The middle length of a drone's spray boom links two holders on the rear legs and carries the pump. The holders have 18.2 mm bores in line; counting from the middle of the boom, it meets a removable outer length inside each holder at 276 mm, an upright M4 bolt holds it at 260 mm, and a hose fitting with an upright M3 screw hangs at 225 mm. Pump and mounting plate weigh 0.5 kg, are clamped on near the middle with their weight about 90 mm in front of the boom's axis, and see 3 g in a landing. The outer lengths, whose ends will be cut to match, must go home only with their nozzles pointing down, and 240 sets are needed a year.

Everything here slides over or clamps on a round bar, so I use stock 6061-T6 tube, 18 x 1 mm, sawn and drilled. Pump and plate at 3 g are 15 N; at the middle of the 520 mm between the bolts that gives 1.9 N·m, and with a section modulus of 215 mm³ only 9 MPa. The 90 mm offset adds 1.35 N·m of twist, about 3 MPa.

The ends settle which way round the outer lengths fit. I cut both at 45 degrees in the level plane, parallel to each other, so both sides of the tube are 552 mm long, as is its axis. In either holder, an outer length with its nozzles up meets the slant early and stops 18 mm short. The saw does this with no extra part.

Mirrored cuts would miss the need: an outer length put into the opposite holder would match the slant with its nozzles up, and go fully home. With parallel cuts, and the outer lengths cut to match, each goes home at either end only with its nozzles down. The snap button that locks it then faces back in one holder and forward in the other, so I ask the holder's designer to drill the 5.5 mm button hole through both sides of the sleeve.

The holes go through both walls from above: 4.5 mm at 260 mm from the middle for the holders' bolts, and 3.4 mm at 225 mm for the hose fittings. They also let the tube be bolted in upside down, and it would then take the outer lengths only with their nozzles up, so the fitter must try one, nozzles down, before tightening the bolts.

The model, in build123d:

```python
"""Boom centre. The tube's axis runs along X from 0 to 552, so the middle of the boom is at X = 276; Z is up."""

import math
from build123d import *

CLEAR = {3: 3.4, 4: 4.5, 5: 5.5}
HUB_Z = 510
LEG_D = 18
HOOP_CORNER_X = 196
SPLAY = 14
CLAMP_BACK = 12
HOOP_Z = HUB_Z - CLAMP_BACK


def leg_x(z):
    return HOOP_CORNER_X + (HOOP_Z - z) * math.tan(math.radians(SPLAY))


BOOM_WALL = 1
BOOM_Z = HUB_Z - 333
HOLDER_BOLT_X = -16
BOOM_MITRE = 45  # the tubes meet on a slant, so that an outer length goes home only with its nozzles down
BOOM_JOINT = round(leg_x(BOOM_Z))
UNION_X = 225
UP = (Align.CENTER, Align.CENTER, Align.MIN)
X = Vector(1, 0, 0)
Z = Vector(0, 0, 1)


def rod(at, way, d, length, mode=Mode.ADD):
    with Locations(Plane(at, z_dir=way)):
        Cylinder(d / 2, length, align=UP, mode=mode)


def hole(at, way, d, depth):
    rod(at, way, d, depth, Mode.SUBTRACT)


BOOM_CENTRE_HOLES = [(BOOM_JOINT + s * x, CLEAR[m], -Z, True) for x, m in ((BOOM_JOINT + HOLDER_BOLT_X, 4), (UNION_X, 3)) for s in (-1, 1)]
BOOM_CENTRE_MITRES = (BOOM_MITRE, BOOM_MITRE)  # parallel: mirrored cuts would take the opposite outer length with its nozzles up
d = LEG_D
wall = BOOM_WALL
length = 2 * BOOM_JOINT
holes = BOOM_CENTRE_HOLES
mitres = BOOM_CENTRE_MITRES

with BuildPart() as tube:
    with BuildSketch(Plane.YZ.offset(-d)):
        Circle(d / 2)
        Circle(d / 2 - wall, mode=Mode.SUBTRACT)
    extrude(amount=length + 2 * d)
    for x, mitre, keep in zip((0, length), mitres, (Keep.TOP, Keep.BOTTOM)):
        split(bisect_by=Plane(X * x, z_dir=X.rotate(Axis.Z, -mitre)), keep=keep)
    for x, size, way, through in holes:
        hole(X * x - way * (d / 2), way, size, d if through else d / 2)

result = tube.part
```
